- Fixed axle on which a front wheel of a 600 kg vehicle turns.
- All distances run outward from the vehicle's centre line, along the axle.
- The steering knuckle's wall lies from 399 to 417 and has a 25 mm bore; the axle is pulled against its inner face.
- Outside it follow a 6 mm collar, a wheel bearing of 25 mm bore from 423 to 466, another 6 mm collar, and an M20 lock nut that seats at 472 and is 24 mm high.
- A blind recess in the wheel ends at 498.
- The wheel's middle plane is at 445; the tyre's radius is 270.
- Worst load: 4.6 kN upward from a pothole, together with 1.5 kN sideways at the road.
- The nut is tightened with the wheel off, and the axle must not spin with it.
- Road salt and water; 240 a year.

The axle is worst off where it leaves the knuckle, at 417 mm. The upright load acts 28 mm further out and gives 129 Nm; the side load at the tyre's radius gives 405 Nm. Together they bend a 25 mm shaft with 534 Nm / 1,534 mm³ = 348 MPa. That calls for 42CrMo4, which yields above 650 MPa when quenched and tempered.

It is turned from bar in two chuckings. A 40 mm head, 8 mm thick, bears on the knuckle's inner face, and two milled flats 36 mm apart take a spanner while the nut is tightened.

The 25 mm journal stops at 470, 2 mm short of the nut's seat. The nut therefore always clamps the collars and bearing, never the shoulder. A 16.4 mm relief, 5 mm long, lets the M20 thread run out. The end at 497 shows one millimetre beyond the nut and still clears the wheel's recess. The finished axle is blackened. That alone does not keep road salt from rusting it, so the journal goes in with water-resistant grease, and head, nut and thread end are coated with protective wax once the nut is tight. The grease stays off the thread, where it would upset the nut's tightening torque. The wax goes on before the wheel, whose recess then covers the nut, and is renewed whenever the nut has been undone.

The part in build123d (millimetres):

```python
"""Stub axle. Blackened; fitted with grease on the journal, and with wax over head, nut and thread end."""

from build123d import *

KEEP = Mode.INTERSECT
HERE = Location()


def outline(*corners):
    """A face through corners (u, v), or (u, v, radius) where they are rounded."""
    with BuildSketch() as sketch:
        Polygon(*[c[:2] for c in corners], align=None)
        for corner in (c for c in corners if len(c) > 2 and c[2]):
            fillet(sketch.vertices().sort_by_distance((*corner[:2], 0))[0], corner[2])
    face = sketch.sketch.face()
    return face if face.normal_at().Z > 0 else -face


def block(x, y, z, r=0, axis=Axis.Z, mode=Mode.ADD):
    """A block between pairs of x, y and z, with its edges along axis rounded."""
    low, high = zip(sorted(x), sorted(y), sorted(z))
    solid = Solid.make_box(*(b - a for a, b in zip(low, high)), Plane(low))
    add(solid.fillet(r, solid.edges().filter_by(axis)) if r else solid, mode=mode)


def turned(*corners, place=HERE, mode=Mode.ADD):
    """A section (radius, z) revolved about the z axis of place."""
    add(place * Solid.revolve(Plane.XZ * outline(*corners), 360, Axis.Z), mode=mode)


KNUCKLE_WEB = (399, 417)
JOURNAL = 25
BEARING_WIDTH = 43
COLLAR = 6
BEARING_AT = KNUCKLE_WEB[1] + COLLAR
NUT_AT = BEARING_AT + BEARING_WIDTH + COLLAR
STUB_HEAD, STUB_FLATS, STUB_RELIEF, STUB_END = (40, 8), 36, (16.4, 5), 497

head, shoulder, r = KNUCKLE_WEB[0], NUT_AT - 2, JOURNAL / 2
with BuildPart() as part:
    turned((0, head - STUB_HEAD[1]), (STUB_HEAD[0] / 2, head - STUB_HEAD[1]), (STUB_HEAD[0] / 2, head), (r, head), (r, shoulder - 1), (r - 1, shoulder), (STUB_RELIEF[0] / 2, shoulder),
           (STUB_RELIEF[0] / 2, shoulder + STUB_RELIEF[1]), (10, shoulder + STUB_RELIEF[1]), (10, STUB_END - 2), (8, STUB_END), (0, STUB_END))
    block((-STUB_FLATS / 2, STUB_FLATS / 2), (-30, 30), (0, STUB_END), mode=KEEP)  # spanner flats

result = part.part
```
